A thin stem continues a micro servo's output downward: it steadies the output gear, carries a loose gear and turns the position sensor. Measured from the top face of its 1.5 x 4 x 3 mm bronze bush, whose edges are chamfered 0.15, the sensor's rotor lies at -9.1 to -5.7 and has a D-shaped hole, 1.44 mm across with its flat 0.435 from the axis; a neighbouring gear wheel passes 0.98 from the stem's axis at 0.7 to 1.4; the loose gear (1.5 mm bore) spans 1.7 to 4.75; the output gear starts at 4.9, guides the stem in a 1.5 mm bore to 7.4 and grips it in the same D shape up to a floor at 8.4. At stall the bush's top edge pushes sideways with 42 N, a horn being fitted pushes down with 50 N, which the bush must take, and the sensor must follow without backlash; 100,000 a year, in light grease.

Bending sizes the stem. The 42 N acts 4.9 mm below the output gear, so a 1.47 mm round sees 42 × 4.9 / 0.312 = 660 MPa. 42CrMo4 hardened to 50 HRC carries that, and the stem has no groove or flat along that length.

The 50 N push needs a shoulder on the bush. A collar 3 mm across and 0.5 high gives about 3.6 mm² of contact, or 14 MPa. It takes only 1.4 diameters of wire to form, so it is upset in one blow from annealed wire, with little to cut away. Its roots have a 0.1 mm radius.

After hardening, the diameter is ground for 0.03 mm of play in the bush and the loose gear. A flat 0.45 mm from the axis is ground at each end: 3.4 mm long at the foot for the sensor, 1.2 at the tip for the output gear. Both are 0.03 mm over their D-shaped holes on the diameter, so the sensor follows without play. In the sensor's plastic rotor that is a light press; in the output gear's steel it is a heavy one, 2% of the diameter, and the soft socket yields round the hard stem. The length is 17.2 mm.

The part in OpenSCAD (millimetres):

```openscad
/* Output stem. It stands in the bush, carries the loose gear, steadies the output gear and turns the position sensor.
A push on the output gear goes through the stem's tip and its collar into the bush. It is smooth wherever it bends.
z = 0 is its foot, and the bush's top face lies at z = 8.8; UPPER_SEAM, BUSH_TOP and STEM_Z are heights above the servo's underside. */

$fn = 96;

EPS = 0.01;
SMALL_R = 0.2;
UPPER_SEAM = 19;
BREAK = 0.1;
RUN = 0.03;
STEM_BORE = 1.5;
STEM_D = STEM_BORE - RUN;
STEM_Z = 9.7;
STEM_LONG = 17.2;
// the flat's distance from the axis, and its length at the foot and in the output gear
STEM_FLAT = 0.45;
FOOT_LONG = 3.4;
KEY_LONG = 1;
STEM_COLLAR_D = 3;
STEM_COLLAR_HIGH = 0.5;
STEM_ROOT_R = 0.1;
BUSH_TOP = UPPER_SEAM - STEM_COLLAR_HIGH;

COLLAR_FROM = BUSH_TOP - STEM_Z;
COLLAR_TO = UPPER_SEAM - STEM_Z;
STEM_FLATS = [[-EPS, FOOT_LONG], [STEM_LONG - KEY_LONG - SMALL_R, STEM_LONG + EPS]];

// a quarter turn about c, from angle a to angle b
function quarter(c, r, a, b, n = $fn / 4) =
    [for (i = [0:n]) c + r * [cos(a + (b - a) * i / n), sin(a + (b - a) * i / n)]];

module stem_profile() {
    r = STEM_D / 2;
    root = r + STEM_ROOT_R;
    rim = STEM_COLLAR_D / 2 - STEM_ROOT_R;
    polygon(concat(
        [[0, 0], [r - BREAK, 0], [r, BREAK]],
        quarter([root, COLLAR_FROM - STEM_ROOT_R], STEM_ROOT_R, 180, 90),
        quarter([rim, COLLAR_FROM + STEM_ROOT_R], STEM_ROOT_R, -90, 0),
        quarter([rim, COLLAR_TO - STEM_ROOT_R], STEM_ROOT_R, 0, 90),
        quarter([root, COLLAR_TO + STEM_ROOT_R], STEM_ROOT_R, 270, 180),
        [[r, STEM_LONG - BREAK], [r - BREAK, STEM_LONG], [0, STEM_LONG]]
    ));
}

difference() {
    rotate_extrude() stem_profile();
    for (flat = STEM_FLATS)
        translate([-STEM_D / 2, STEM_FLAT, flat[0]])
            cube([STEM_D, STEM_D, flat[1] - flat[0]]);
}
```
